Inside the hand of a robot arm a short vertical shaft drives the last axis through a pair of spur gears. This is the driving gear.

- Shaft: 15 mm diameter below a 22 mm shoulder. It has two keys on opposite sides, each 5 mm wide and 14 mm long, 2 mm proud.
- From the shoulder down to the next bearing there are 28 mm. A loose spacer fills what the gear leaves.
- Driven gear: module 2, 60 teeth, 20° pressure angle, 100 mm away, its teeth from 0 to 15 mm below the shoulder.
- Torque 44 N m at peak, either way, at up to about 2,000 rpm.
- The gear room has a radius of 47 mm round the shaft and holds food-grade grease.
- Make 40 a year.

A centre distance of 100 mm at module 2 leaves 40 teeth, and so a step of 1.5:1. The tip radius is 42 mm, 5 mm clear of the room's wall.

The gear is hobbed from 16MnCr5 and case-hardened. At 44 N m the teeth carry 1.1 kN, and a face of 15 mm, the same as the driven gear's, sees about 95 MPa at the root.

The small bore is the tighter spot. The torque makes 5.9 kN at the shaft's surface. Shared by two keys it is 105 MPa on their sides; one key alone would see 210. The bore therefore has two opposite keyways, 5 mm wide and 2.3 mm deep. There is no hub or set screw, because the shoulder and the spacer shut the gear in along the shaft.

The model, in CadQuery:

```python
"""Drop pinion. The face on z = 0 lies against the shaft's shoulder, and z points down the shaft."""

import math
import cadquery as cq

LEAD_IN = 0.6

module, teeth, width, bore = 2, 40, 15, 15
key_width, key_room = 5, 2.3

BACKLASH, PRESSURE_ANGLE = 0.12, math.radians(20)


def half_tooth(module, teeth, radius):
    """Half the angle that an involute tooth takes up at a radius."""
    at = math.acos(min(1, module * teeth / 2 * math.cos(PRESSURE_ANGLE) / radius))
    return (math.pi * module / 2 - BACKLASH) / (module * teeth) + math.tan(PRESSURE_ANGLE) - PRESSURE_ANGLE - math.tan(at) + at


pitch = module * teeth / 2
root, tip = pitch - 1.25 * module, pitch + module
foot = max(root, pitch * math.cos(PRESSURE_ANGLE))
middle = (foot + tip) / 2


def flank(k, side, radius):
    angle = 2 * math.pi * k / teeth + side * half_tooth(module, teeth, radius)
    return radius * math.cos(angle), radius * math.sin(angle)


profile = cq.Workplane("XY").moveTo(*flank(0, -1, root))
for k in range(teeth):
    profile = (
        profile.lineTo(*flank(k, -1, foot))
        .threePointArc(flank(k, -1, middle), flank(k, -1, tip))
        .threePointArc(flank(k, 0, tip), flank(k, 1, tip))
        .threePointArc(flank(k, 1, middle), flank(k, 1, foot))
        .lineTo(*flank(k, 1, root))
    )
    if k < teeth - 1:
        profile = profile.lineTo(*flank(k + 1, -1, root))
gear = profile.close().extrude(width)

# Bore with a lead-in at both ends
gear = gear.cut(cq.Workplane("XY").circle(bore / 2).extrude(width))
gear = (
    gear.faces("<Z or >Z")
    .edges(cq.selectors.BoxSelector((-bore, -bore, -1), (bore, bore, width + 1), boundingbox=True))
    .chamfer(LEAD_IN)
)

# Two opposite keyways
keyways = cq.Workplane("XY").rect(bore + 2 * key_room, key_width).extrude(width)

result = gear.cut(keyways)
```
